One sheet of an eight-pole permanent-magnet rotor. Fifty-eight sheets make a pack 29 mm long, and each motor has two packs: 2,320,000 sheets a year.

What it must fit, measured from the shaft axis:
- Shaft: 30.05 across, with one keyway 6 wide whose floor lies at 12.8.
- Magnets: eight a pack, each 4.5 thick, 22 wide and 28.8 long, held inside the iron.
- Stator: bore 73.2, twelve teeth. Keep at least 0.5 of air.

What it must do:
- Put the poles of the two packs 7.5° apart, to cancel cogging, with both packs in the one keyway.
- Give a field close to a sine wave.
- Run at 4000 rpm; each magnet weighs 21.5 g.
- Keep inertia low.

Over two million sheets a year, in flux that ripples as the stator's teeth pass, means a progressive die and 0.5 mm M400-50A strip coated with bonding varnish.

To avoid a second die, I set the gap between two poles 3.75° off the key tab's centre line. Turn one pack over and that gap moves to the other side, 7.5° from the first. The tab is symmetrical and 5.9 wide, so it enters the keyway either way up.

The rotor is 72 across at each pole's middle, a gap of 0.6, and falls away by 1 mm between poles to shape the field. Air barriers at the ends of each magnet pocket keep flux from leaking round. The iron left outside them is 0.9 thick, and the rib between neighbouring pockets is 0.8. At 4000 rpm a magnet and its pole cap pull with about 190 N; on a rib of 0.8 × 29 that is 8 MPa of plain tension.

Eight 9 mm windows at radius 21.5 remove mass and still leave 2 mm of iron to the bore.

The model, in build123d:

```python
"""Rotor lamination."""

import math
from build123d import *

SHEET_T = 0.5
SLOTS = 12
PUNCH_R = 0.3
POLES = 8
ROTOR_D = 72
POLE_DIP = 1
CORE_SEAT_D = 30
SKEW = 180 / math.lcm(SLOTS, POLES)
MAGNET, MAGNET_R, MAGNET_GAP, BARRIER_W, BARRIER_STEP = (4.5, 22, 28.8), 30.2, 0.1, 23.8, 0.6
WINDOW_D, WINDOW_R = 9, 21.5
KEYWAY_W, KEYWAY_FLOOR, TAB_PLAY = 6, 12.8, 0.1


def polar(r, degrees):
    return r * math.cos(math.radians(degrees)), r * math.sin(math.radians(degrees))


def outline(corners, plane=Plane.XY):
    """A polygon from (x, y), or (x, y, radius) where the corner is rounded."""
    area = sum(a[0] * b[1] - a[1] * b[0] for a, b in zip(corners, [*corners[1:], corners[0]]))
    with BuildSketch(plane) as sketch:
        Polygon(*[c[:2] for c in (corners if area > 0 else corners[::-1])], align=None)
        for radius in sorted({c[2] for c in corners if len(c) > 2}):
            fillet([v for v in sketch.vertices() if any(c[2:] == (radius,) and math.dist(c[:2], (v.X, v.Y)) < 1e-6 for c in corners)], radius)
    return sketch.sketch


POLE_ANGLE = 180 / POLES + SKEW / 2


def keyed_bore(play=0):
    with BuildSketch() as bore:
        Circle((CORE_SEAT_D + play) / 2)
        with Locations(Rot(0, 0, 90) * Pos(KEYWAY_FLOOR + 2 * TAB_PLAY, 0)):
            Rectangle(CORE_SEAT_D / 2, KEYWAY_W - TAB_PLAY, align=(Align.MIN, Align.CENTER), mode=Mode.SUBTRACT)
    return bore.sketch


def pocket_corners():
    """A magnet's pocket, with an air barrier at each end."""
    inner, outer = MAGNET_R - MAGNET[0] / 2 - MAGNET_GAP, MAGNET_R + MAGNET[0] / 2 + MAGNET_GAP
    end = MAGNET[1] / 2 + MAGNET_GAP
    side = [(inner, end), (outer - 2 * BARRIER_STEP, BARRIER_W / 2), (outer - BARRIER_STEP, BARRIER_W / 2, PUNCH_R), (outer, end)]
    return [(p[0], -p[1], *p[2:]) for p in side] + side[::-1]


def pole_arcs():
    """Each pole's face falls away toward its neighbours, for a sine-shaped field."""
    step, low = 360 / POLES, ROTOR_D / 2 - POLE_DIP
    return [(polar(low, a - step / 2), polar(ROTOR_D / 2, a), polar(low, a + step / 2)) for a in (POLE_ANGLE + k * step for k in range(POLES))]


with BuildPart() as sheet:
    with BuildSketch():
        with BuildLine():
            for arc in pole_arcs():
                ThreePointArc(*arc)
        make_face()
        add(keyed_bore(), mode=Mode.SUBTRACT)
        with PolarLocations(0, POLES, POLE_ANGLE):
            add(outline(pocket_corners()), mode=Mode.SUBTRACT)
        with PolarLocations(WINDOW_R, POLES, POLE_ANGLE):
            Circle(WINDOW_D / 2, mode=Mode.SUBTRACT)
    extrude(amount=SHEET_T)

result = sheet.part
```
